Beside the right wheel of an indoor robot runs a toothed belt that a 12 mm finger must not reach from below. In mm from the floor under the robot's middle, x forward and y left, the frame has M4 threads at x 38 and 88, z 59 in an upright face at y -96, under a plate at z 68; the axle lies at x 145.5, z 50, with a 50 mm pulley from y -101 to -113 and its 25 mm hub reaching in to -93; the 100 mm wheel begins at y -124, the shell's skirt at -128 and its nose at x 177.5, with a foot that slopes back from z 36.5 to x 166, z 24. The guard carries nothing, should be light, comes off downward with the axle in place, and lets a hex key up to a screw at x 145.5, y -118.5; 120 are needed a year.

With no load to carry, 2 mm aluminium 5052 is enough and weighs a third of steel. It is laser cut, folded and powder coated.

An upright wall is screwed to the frame's face and leaves 3 mm to the pulley. From its foot a floor folds outward, with its underside at z 21 and its top 2 mm under the pulley. Behind x 60 the guard slopes up at 45 degrees to close the rear.

The floor reaches to 2.5 mm from the skirt, and narrows at x 98 to keep the same gap to the wheel. It ends at x 159, 7 mm behind the nose's foot, which is too narrow for the finger. The pulley's hub passes through the wall in a 30 mm slot, which is open at the top so that the guard can drop away. The shell comes off first: its skirt hides the screws, and the nose's foot reaches 9 mm under the wall's front end. A 5 mm notch in the floor's edge lets the key in.

The part in CadQuery (millimetres):

```python
"""Right belt guard."""

import math
import cadquery as cq

HALF_WIDTH = 146
TUCK_IN = 17
SKIN = 1
SKIRT_SCREW_Z = 59
AXLE_X = 145.5
WHEEL_D = 100
TRACK = 272
TYRE_W = 24
AXLE_Z = WHEEL_D / 2
BOSS_L = 11
WHEEL_SET_SCREW = 5
CLEAR = {2: 2.4, 3: 3.4, 4: 4.5, 5: 5.5}  # ISO 273 medium
WHEEL_PULLEY_HUB = (25, 8)
BLOCK_HEIGHT = 18
PLATE = 2
BASE_Z = AXLE_Z + BLOCK_HEIGHT
BASE_STEP = 15
BASE_NARROW = 96
BASE_WIDE = HALF_WIDTH - TUCK_IN - SKIN
GUARD_T, GUARD_Z, GUARD_TOP = 2, 21, BASE_Z - PLATE  # sheet, underside of its floor, top of its wall
GUARD_KNEE, GUARD_STEP, GUARD_TOE, GUARD_FRONT = 60, 98, 159, 175  # along x: the floor slopes up behind the knee, narrows at the wheel and ends at the nose
GUARD_PLAY = 2.5  # to skirt, wheel and the pulley's hub
GUARD_SCREW_X = (38, 88)
GUARD_BEND = 2 * GUARD_T  # outer radius of the bends


def make_flange(start, along, length, width):
    """A flange with its bend up to the wall, from the sharp outer corner at its start."""
    outer = GUARD_BEND * (1 - math.sqrt(0.5))
    inner = GUARD_BEND - (GUARD_BEND - GUARD_T) * math.sqrt(0.5)
    return (
        cq.Workplane(cq.Plane(origin=start, xDir=(0, 1, 0), normal=along))
        .moveTo(0, GUARD_BEND)
        .threePointArc((outer, outer), (GUARD_BEND, 0))
        .lineTo(width, 0)
        .lineTo(width, GUARD_T)
        .lineTo(GUARD_BEND, GUARD_T)
        .threePointArc((inner, inner), (GUARD_T, GUARD_BEND))
        .close()
        .extrude(length)
    )


def make_left_belt_guard():
    """It shuts the belt's room from below, between chassis, skirt, wheel and nose. Its wall is screwed to the chassis' flange, and is slotted for the pulley's hub"""
    hub, foot = WHEEL_PULLEY_HUB[0] / 2 + GUARD_PLAY, GUARD_Z + 3 * GUARD_T
    heel, knee = (cq.Vector(x, BASE_NARROW, z) for x, z in ((BASE_STEP, GUARD_TOP), (GUARD_KNEE, GUARD_Z)))
    wide, narrow = (y - GUARD_PLAY - BASE_NARROW for y in (BASE_WIDE, (TRACK - TYRE_W) / 2))
    slope = (knee - heel).normalized()
    face = cq.Workplane("XZ", origin=(0, BASE_NARROW, 0))

    # the wall ends where the bends begin; the slope is at 45 degrees
    wall = (
        face.polyline([
            (BASE_STEP + GUARD_BEND * math.sqrt(2), GUARD_TOP),
            (GUARD_KNEE + GUARD_BEND * (math.sqrt(2) - 1), GUARD_Z + GUARD_BEND),
            (GUARD_TOE, GUARD_Z + GUARD_BEND),
            (GUARD_TOE, foot),
            (GUARD_FRONT, foot + GUARD_FRONT - GUARD_TOE),
            (GUARD_FRONT, GUARD_TOP),
        ])
        .close()
        .extrude(-GUARD_T)
    )

    # floor and slope are folded one by one, with a gap between them
    start = knee + cq.Vector(GUARD_T, 0, 0)
    floor = make_flange(start, cq.Vector(1, 0, 0), GUARD_TOE - start.x, wide)
    wheel_room = cq.Workplane(origin=(GUARD_STEP, BASE_NARROW + narrow, GUARD_Z - 1)).box(
        GUARD_FRONT - GUARD_STEP, wide, GUARD_T + 2, centered=False
    )
    ramp = make_flange(heel + slope * (2 * GUARD_T), slope, (knee - heel).Length - 3 * GUARD_T, wide)

    return (
        wall.union(floor.cut(wheel_room))
        .union(ramp)
        .copyWorkplane(face)
        .pushPoints([(x, SKIRT_SCREW_Z) for x in GUARD_SCREW_X])
        .circle(CLEAR[4] / 2)
        .cutBlind(-GUARD_T)
        .copyWorkplane(face)
        .pushPoints([(AXLE_X, AXLE_Z + hub)])
        .slot2D(4 * hub, 2 * hub, 90)
        .cutBlind(-GUARD_T)
        # the key for the wheel's set screw goes in here
        .copyWorkplane(cq.Workplane("XY", origin=(0, 0, GUARD_Z)))
        .pushPoints([(AXLE_X, (TRACK - TYRE_W) / 2)])
        .slot2D(BOSS_L + WHEEL_SET_SCREW, WHEEL_SET_SCREW, 90)
        .cutBlind(GUARD_T)
    )


result = make_left_belt_guard().mirror("XZ")
```
